This insulating piece closes the left end of a 660 V switch and carries half a pole. Measure from the shaft axis and the pole's middle plane, where a 38 × 78 mm neighbour meets it.

- Rotor: Ø26 to 12.5 mm out, then Ø24 to 24.6 mm, turning 90°.
- Blades: sweep radius 24.4 mm, within 5.1 mm of the plane.
- Two live contacts, one straight above the axis and one straight below, 3 mm thick and centred on the plane: 15 mm wide, necked to 12 mm between radii 31 and 35. They must be clamped.
- Two 6 mm stud sleeves: 12 ahead and 32.5 above; 12 behind and 32.5 below.
- Arc chute from the front, reaching 13.2 mm out: rests at radius 17 and on a ledge 6.5 mm up; hooks upward behind an edge 9 mm behind the axis, 27 mm up.
- Earthed plate, 75 × 2.5 mm, inner face 28.75 mm out, front edge 17.5 mm ahead.

We need 50,000 a year.

The piece must insulate, stay stiff near an arc and hold several interfaces in line. I choose BMC, compression moulded with the pull along the shaft. Outer walls have 0.6° of draft and the bores 1°.

Each contact groove reaches 1.5 mm from the middle plane, half the copper. The moulding stops 0.05 mm short of the middle plane, so the studs squeeze the contact first. The groove follows the neck, which stops the contact sliding out.

A hub of 17 mm radius surrounds the 26.3 mm drum bore and carries the chute. The half window is 6.3 mm wide, so the blades swing through front and back. Behind the top bar a 1.5 mm step catches the chute.

The plate end is cored 9.25 mm deep, leaving walls of about 3 mm and a boss round each stud. A 2.5 mm rim locates the plate with 0.3 mm of play and stays open at the rear, where the plate runs on to the panel.

The model, in build123d:

```python
"""Left section."""

from math import radians, tan
from build123d import *

HEIGHT = 117
DRAFT, BORE_DRAFT = 0.6, 1
PLAY = 0.1
FIT, SNUG = 0.3, 0.15  # across, between pieces that slip together, and between those that locate each other
BODY_D, BODY_H, BODY_R, WALL = 38, 78, 1.5, 3
END_L = 31.25
SEAM = 0.1  # the seams stay so far open, so that the studs clamp the fixed contacts
ROOM_Z = 27
WINDOW_X, SEAT_X, LEDGE_Z = 6.3, 13.4, 6.5
BAR_R = 6
HUB_R, HUB_WEB_Z = 17, 9
LOWER_ROOM_X, END_ROOM_X = 16.5, 19.5
CATCH_Y, CATCH_H = 9, 1.5  # the ledge that holds a chute
CORING_D, CORING_L = 5, 14
STUD_Y = 12
STUD_Z = 32.5
BOSS_R = 5.5
STUDS = ((-STUD_Y, STUD_Z), (STUD_Y, -STUD_Z))
SPARES = tuple((-y, z) for y, z in STUDS)
SLEEVE_D = 6
PLATE_T = 2.5
PLATE_H = 75
PLATE_FRONT = 17.5
SEAT_L = END_L - PLATE_T
BAR_W = 15
BAR_T = 3
KNIFE_Z = 17
CORNER_W, CORNER_H = 4, 5  # the bevelled edge; the blades leave its outer end last, so that the arc starts at their tips
NECK_W, NECK_FROM, NECK_TO = 12, 30, 36
DRUM_D, DRUM_X = 26, 12.5
COLLAR_D = 24
PLUNGER_W = 16
GUIDE_Z = 15


def across(x):
    """The plane square to the shaft at x; its own axes are y and z."""
    return Plane.YZ.offset(x)


def contact_outline():
    """The flat of a fixed contact: x across it, y outward from the shaft."""
    edge, neck = BAR_W / 2, NECK_W / 2
    side = [(edge, NECK_FROM), (neck, NECK_FROM + 1), (neck, NECK_TO - 1), (edge, NECK_TO), (edge, HEIGHT / 2)]
    return [(edge, KNIFE_Z), *side, *[(-x, y) for x, y in side[::-1]],
            (-edge, KNIFE_Z + CORNER_H), (CORNER_W - edge, KNIFE_Z)]


def half_pole(length, core_x, bore=COLLAR_D, lower_x=LOWER_ROOM_X):
    """The housing from a seam toward +x: half of each window, chute seat, hub and contact groove."""
    grow = 2 * length * tan(radians(DRAFT))
    inner, nose_y = BODY_D / 2 - WALL, -STUD_Y - BAR_R
    with BuildPart() as half:
        with BuildSketch(across(length)):
            RectangleRounded(BODY_D + grow, BODY_H + grow, BODY_R)
        extrude(amount=SEAM / 2 - length, taper=DRAFT)
        with BuildSketch(Plane.YZ):  # window, through front and back
            Rectangle(2 * BODY_D, 2 * ROOM_Z)
        extrude(amount=WINDOW_X, taper=DRAFT, mode=Mode.SUBTRACT)
        with BuildSketch(Plane.YZ) as seat:  # chute seat and upper room
            Polygon((-BODY_D, LEDGE_Z), (0, LEDGE_Z), (0, HUB_WEB_Z), (inner, HUB_WEB_Z),
                    (inner, ROOM_Z + CATCH_H), (CATCH_Y, ROOM_Z + CATCH_H), (CATCH_Y, ROOM_Z),
                    (nose_y, ROOM_Z), (nose_y, BODY_H), (-BODY_D, BODY_H), align=None)
            fillet(seat.vertices().sort_by_distance((nose_y, ROOM_Z))[0], BAR_R)
            Circle(HUB_R, mode=Mode.SUBTRACT)
        extrude(amount=SEAT_X, taper=DRAFT, mode=Mode.SUBTRACT)
        with BuildSketch(Plane.YZ):  # lower room
            with Locations((0, -HUB_WEB_Z)):
                Rectangle(2 * inner, ROOM_Z - HUB_WEB_Z, align=(Align.CENTER, Align.MAX))
            Circle(HUB_R, mode=Mode.SUBTRACT)
        extrude(amount=lower_x, taper=DRAFT, mode=Mode.SUBTRACT)
        with BuildSketch(across(DRUM_X + 2 * PLAY)):  # the drum's bearing
            Circle((DRUM_D + FIT) / 2)
        extrude(amount=-SEAT_X, taper=-BORE_DRAFT, mode=Mode.SUBTRACT)
        with BuildSketch(Plane.YZ):  # contact grooves
            with PolarLocations(0, 2):
                Polygon(*contact_outline(), align=None)
            offset(amount=SNUG / 2, kind=Kind.INTERSECTION)
        extrude(amount=BAR_T / 2, mode=Mode.SUBTRACT)
        with BuildSketch(Plane.YZ):
            with Locations(*SPARES):
                Circle(CORING_D / 2)
        extrude(amount=CORING_L, taper=BORE_DRAFT, mode=Mode.SUBTRACT)
        with BuildSketch(across(core_x)):  # through bores, narrowest where their core pins meet
            Circle((bore + FIT) / 2)
            with Locations(*STUDS):
                Circle(SLEEVE_D / 2 + PLAY)
        extrude(amount=length, both=True, taper=-BORE_DRAFT, mode=Mode.SUBTRACT)
    return half.part


def end_section(half, guides):
    """Half a pole, a hollow end, and a rim round the end plate."""
    with BuildPart() as section:
        add(half)
        with BuildSketch(across(SEAT_L)):
            grow = 2 * SEAT_L * tan(radians(DRAFT))
            RectangleRounded(BODY_D + grow, BODY_H + grow, BODY_R)
            with Locations((-PLATE_FRONT - 3 * PLAY, 0)):
                Rectangle(2 * BODY_D, PLATE_H + 6 * PLAY, align=(Align.MIN, Align.CENTER), mode=Mode.SUBTRACT)
        extrude(amount=PLATE_T)
        with BuildSketch(across(SEAT_L)):
            RectangleRounded(BODY_D - 2 * WALL, BODY_H - 2 * WALL, BODY_R)
            with PolarLocations(0, 2):
                with Locations((BOSS_R - STUD_Y, STUD_Z - BOSS_R)):
                    RectangleRounded(4 * BOSS_R, 4 * BOSS_R, BOSS_R, align=(Align.MAX, Align.MIN), mode=Mode.SUBTRACT)
            if guides:  # guide blocks, ribbed to the walls, for the switch's other end; this piece has none
                with PolarLocations(GUIDE_Z, 2, 90):
                    Rectangle(BODY_H / 2, PLUNGER_W + 2 * WALL, align=(Align.MIN, Align.CENTER), mode=Mode.SUBTRACT)
                    Rectangle(WALL, BODY_D, align=(Align.MIN, Align.CENTER), mode=Mode.SUBTRACT)
        extrude(amount=END_ROOM_X - SEAT_L, taper=DRAFT, mode=Mode.SUBTRACT)
    return section.part


result = end_section(half_pole(SEAT_L, END_ROOM_X), guides=False).mirror(Plane.YZ)
```
